In a transformer's tap changer a laminate slider runs between two insulating decks. Four pillars must space the decks and guide the slider's long edges, two at its front and two at its rear.

From a pillar's axis and the lower deck's top face:
- The slider is 35 mm high and needs a little room under the upper deck. Its edge passes 12.1 mm from the axis.
- Each deck is 10 mm thick, with an 18 mm hole on the axis.
- An M12 stud hangs from the tank's cover through each pillar and is drawn tight by nuts and 24 mm washers outside the decks. The studs are not placed exactly, yet the decks must be able to line up with the crank's shaft first.
- At the rear, live contacts begin 24.5 mm from the axis. Keep 5 mm from them.

Nine springs of 35 N push the slider forward. At the end of its travel one front pillar takes 315 x 232 / 360 = 203 N. Everything lies in transformer oil. We build 300 tap changers a year, hence 1200 pillars.

The pillars set two running clearances, so they are turned. Mild steel is enough: a front pillar bears 203 N. Under oil it does not rust, so it stays uncoated.

The body is 35.5 mm long, which leaves the slider 0.5 mm in height. Its 24 mm diameter brings it to 0.1 mm from the slider's edge, and a round body guides without a corner that could dig into the laminate. The live contacts are still 12.5 mm away.

A 17.9 mm spigot at each end locates the pillar in its deck. It is 8 mm long in a 10 mm deck, so the nut's washer presses the deck onto the shoulder and not onto the spigot.

The 14 mm bore leaves 1 mm all round the M12 stud. Decks and pillars can therefore shift together until the shaft turns freely, and only then are the nuts tightened. A close bore would force the decks to follow the studs.

The part in CadQuery (millimetres):

```python
"""Deck pillar. It floats on its stud, so that the decks line up with the shaft before the nuts are drawn tight."""

import cadquery as cq

SLIDER_H = 35
SLIDER_PLAY = 0.1
PILLAR_D = 24
PILLAR_H = SLIDER_H + 0.5
PILLAR_BORE = 14
PILLAR_SPIGOT_D = 18
PILLAR_SPIGOT_L = 8

result = (
    cq.Workplane("XY")
    .circle(PILLAR_D / 2)
    .extrude(PILLAR_H)
    .union(
        cq.Workplane("XY", origin=(0, 0, -PILLAR_SPIGOT_L))
        .circle((PILLAR_SPIGOT_D - SLIDER_PLAY) / 2)
        .extrude(PILLAR_H + 2 * PILLAR_SPIGOT_L)
    )
    .cut(
        cq.Workplane("XY", origin=(0, 0, -PILLAR_SPIGOT_L))
        .circle(PILLAR_BORE / 2)
        .extrude(PILLAR_H + 2 * PILLAR_SPIGOT_L)
    )
)
```
